Behind a 64 mm square opening in a vehicle's 5 mm steel rear wall sits a battery isolator, turned by hand from outside. This part carries it. From the wall's inner face and the opening's centre: the isolator's seat must lie 30 mm in, so that its handle, which stands 30 mm proud of the seat, ends level with the wall. The isolator has a 56 mm square body, a 40 mm round knob base and two M4 screws 72 mm apart on a level line, driven from the inside of the vehicle. Two stiff 10 mm cables pull on it. It is damp there, and 200 are made a year.

The isolator needs a flat seat held 30 mm off the wall, with free access for the hand. A channel of 3 mm S235, laser-cut and bent twice, gives both: its web is the seat and its two legs, 30 mm deep overall, are welded to the wall.

The channel is 84 mm high, so 72 mm stays flat between the bends for the 56 mm body. The inside of the legs is 78 mm apart, clear of the 64 mm opening. A 44 mm hole passes the knob base with 2 mm all round.

The screws come from inside, and loose nuts behind the web would be awkward to hold. Two 5.4 mm holes therefore take M4 clinch nuts. The 90 mm width leaves 9 mm from each hole's centre to the edge.

Bare S235 would rust in the damp, so the channel is painted black once it is welded to the wall, with the nuts' threads masked.

The model, in CadQuery:

```python
"""Isolator bracket. Channel on the rear wall, behind its opening; z = 0 is the face that the isolator seats on, and the wall's inner face lies at z = -30.
The z axis runs through the opening's centre, and x is level"""

import cadquery as cq

BRACKET_W = 90
BRACKET_H = 84
BRACKET_DEEP = 30
BRACKET_T = 3
KNOB_D = 40
ISOLATOR_HOLES = 72
CLINCH_M4 = 5.4


def block(height, top, radius):
    """Block from the wall up to top, its two long upper edges rounded."""
    return (
        cq.Workplane("XY", origin=(0, 0, -BRACKET_DEEP))
        .box(BRACKET_W, height, BRACKET_DEEP + top, centered=(True, True, False))
        .edges("|X and >Z")
        .fillet(radius)
    )


# radius is BRACKET_T inside each bend
bracket = block(BRACKET_H, 0, 2 * BRACKET_T).cut(block(BRACKET_H - 2 * BRACKET_T, -BRACKET_T, BRACKET_T))

openings = (
    cq.Workplane("XY")
    .circle(KNOB_D / 2 + 2)
    .rarray(ISOLATOR_HOLES, 1, 2, 1)
    .circle(CLINCH_M4 / 2)
    .extrude(-BRACKET_T)
)

result = bracket.cut(openings)
```
